- Carries a dispensing valve and its case on the tilting disc of a robot.
- Datum: disc centre, on its outer face; y along the needle, away from its tip.
- Disc: 58 mm across, M4 threads at (±11, ±16), 3 mm dowels standing out 3.5 mm at (±15, 0).
- Valve: flat back 30 mm wide, from y = −51 to 43, held by M3 screws through it at (±9, −28) and (±9, 0).
- Two hose elbows, 10.5 mm across, leave the valve's back at (±9, 37) and reach past the disc's face.
- Case: slips over the plate, with a recess 42 × 106 mm and 8 mm deep, corner radius 7. Its M3 screws come in from both sides at y = ±25, 5 mm above the disc.
- Load: 1.5 kg in all, at any tilt to 30 degrees.
- Yearly need: 10.

Four neighbours meet in this one plate, so it is mostly a hole pattern, milled from 6061-T6 flat bar and anodised. At 41.6 × 105.6 mm it leaves the case 0.2 mm all round, and its 8 mm thickness fills the case's recess.

The valve covers the screws that hold the plate to the disc. They go in first, in counterbores 4.3 mm deep, so their 4 mm heads lie below the valve's back. A reamed hole and a slot on the underside slip over the dowels; the slot takes up any error in their spacing.

The elbows need an opening, so a notch 31 mm wide starts at y = 30 and runs out at the end. It clears them by 1.25 mm at the sides. An open notch, unlike a hole, lets the valve go on with its elbows and hoses fitted. The two arms beside it are 5.3 mm wide and carry nothing. The case screws enter threads in the plate's edges, short of the notch.

The part in build123d (millimetres):

```python
"""Head plate."""

from collections import namedtuple
from build123d import *

PITCH = {2.5: 0.45, 3: 0.5, 4: 0.7, 5: 0.8, 6: 1, 8: 1.25}
TAP_DRILL = {2.5: 2.05, 3: 2.5, 4: 3.3, 5: 4.2, 6: 5, 8: 6.8}
CLEARANCE = {2.5: 2.9, 3: 3.4, 4: 4.5}
COUNTERBORE = {2.5: 5, 3: 6, 4: 7.5}
M4_SINK = 4.3
DOWEL_SLIP = 3.02
DOWEL_SLOT = 3.5
DOWEL_DEEP = 4
LEAD_IN, EDGE = 0.3, 0.5
DRILL_POINT = 0.18  # length of a 140 degree point, over the drill's diameter
HEAD_L = 112
HEAD_W = 48
HEAD_RIM = 3
HEAD_R = 7
HEAD_PLATE_T = 8
HEAD_PLAY = 0.2
HEAD_SCREWS, HEAD_PINS, CASE_SCREWS = (11, 16), [(-15, 0), (15, 0)], [(-25, 5), (25, 5)]
VALVE_SCREWS = (9, -28)
PORT_NOTCH_W, PORT_NOTCH_Y, PORT_NOTCH_R = 31, 30, 5.5


def four(x, y):
    return [(a, b) for a in (-x, x) for b in (-y, y)]


def on(side, level, spots):
    """Places on the face that looks to that side; a spot gives the other two coordinates, in the order x, y, z."""
    k = "XYZ".index(side[1])
    normal = [(1 if side[0] == "+" else -1) * (i == k) for i in range(3)]
    return [Plane(origin=(*spot[:k], level, *spot[k:]), z_dir=normal).location for spot in spots]


def block(x, y, z, mode=Mode.ADD, r=0, along=Axis.Z):
    """A box between three pairs of limits, its edges along one axis rounded."""
    with BuildPart(mode=Mode.PRIVATE) as box:
        with Locations((sum(x) / 2, sum(y) / 2, sum(z) / 2)):
            Box(abs(x[1] - x[0]), abs(y[1] - y[0]), abs(z[1] - z[0]))
        if r:
            fillet(box.edges().filter_by(along), r)
    add(box.part, mode=mode)


def span(width, middle=0):
    return (middle - width / 2, middle + width / 2)


def spun(outline):
    """The solid that an outline of (radius, z) sweeps about z."""
    with BuildPart(mode=Mode.PRIVATE) as solid:
        with BuildSketch(Plane.XZ):
            Polygon(*outline, align=None)
        revolve(axis=Axis.Z)
    return solid.part


HoleRow = namedtuple("HoleRow", "kind places d depth through sink sink_depth")
HOLE_TABLE = []  # the plate's round holes, as a drawing lists them


def holes(kind, places, d, depth, through=False, sink=0, sink_depth=0):
    """Holes into a face. kind: drill, tap, ream, bore (flat floor), counterbore or countersink."""
    r = d / 2
    mouth = {"drill": [(r, 0)], "counterbore": [(sink / 2, 0), (sink / 2, -sink_depth), (r, -sink_depth)], "countersink": [(sink / 2, 0), (r, r - sink / 2)]}
    outline = [(0, 0), *mouth.get(kind, [(r + LEAD_IN, 0), (r, -LEAD_IN)]), (r, -depth)]
    if kind == "tap" and not through:
        run_on = depth + 1.6 * PITCH[d]
        outline += [(TAP_DRILL[d] / 2, -depth), (TAP_DRILL[d] / 2, -run_on), (0, -run_on - DRILL_POINT * TAP_DRILL[d])]
    elif kind == "ream" and not through:
        outline += [(r - 0.1, -depth), (r - 0.1, -depth - 0.6), (0, -depth - 0.6 - DRILL_POINT * (d - 0.2))]
    else:
        outline.append((0, -depth))
    cutter = spun(outline)
    with Locations(*places):
        add(cutter, mode=Mode.SUBTRACT)
    HOLE_TABLE.append(HoleRow(kind, places, d, depth, through, sink, sink_depth))


def screw_holes(places, size, thickness, sink_depth):
    holes("counterbore", places, CLEARANCE[size], thickness, True, COUNTERBORE[size], sink_depth)


def dowel_pair(places, depth=DOWEL_DEEP, through=False):
    """What slips over two dowels: a reamed hole, and a slot that points at it."""
    hole, slot = places
    holes("ream", [hole], DOWEL_SLIP, depth, through)
    with BuildSketch(Plane(slot.position, x_dir=slot.position - hole.position, z_dir=Plane(slot).z_dir)) as outline:
        SlotOverall(DOWEL_SLOT, DOWEL_SLIP)
    extrude(outline.sketch, amount=-depth, mode=Mode.SUBTRACT)


def break_edges(part):
    faces = part.faces().sort_by(Axis.Z)
    chamfer(faces[0].outer_wire().edges() + faces[-1].outer_wire().edges(), EDGE)


def valve_screws():
    return [(x, y) for x in (-VALVE_SCREWS[0], VALVE_SCREWS[0]) for y in (VALVE_SCREWS[1], 0)]


width, length = HEAD_W - 2 * (HEAD_RIM + HEAD_PLAY), HEAD_L - 2 * (HEAD_RIM + HEAD_PLAY)
with BuildPart() as plate:
    block(span(width), span(length), (0, HEAD_PLATE_T), r=HEAD_R)
    break_edges(plate)
    block(span(PORT_NOTCH_W), (PORT_NOTCH_Y, length), (0, HEAD_PLATE_T), Mode.SUBTRACT, PORT_NOTCH_R)
    screw_holes(on("+Z", HEAD_PLATE_T, four(*HEAD_SCREWS)), 4, HEAD_PLATE_T, M4_SINK)
    holes("tap", on("+Z", HEAD_PLATE_T, valve_screws()), 3, HEAD_PLATE_T, True)
    dowel_pair(on("-Z", 0, HEAD_PINS))
    for side, x in (("-X", -width / 2), ("+X", width / 2)):
        holes("tap", on(side, x, CASE_SCREWS), 3, 6)

result = plate.part
```
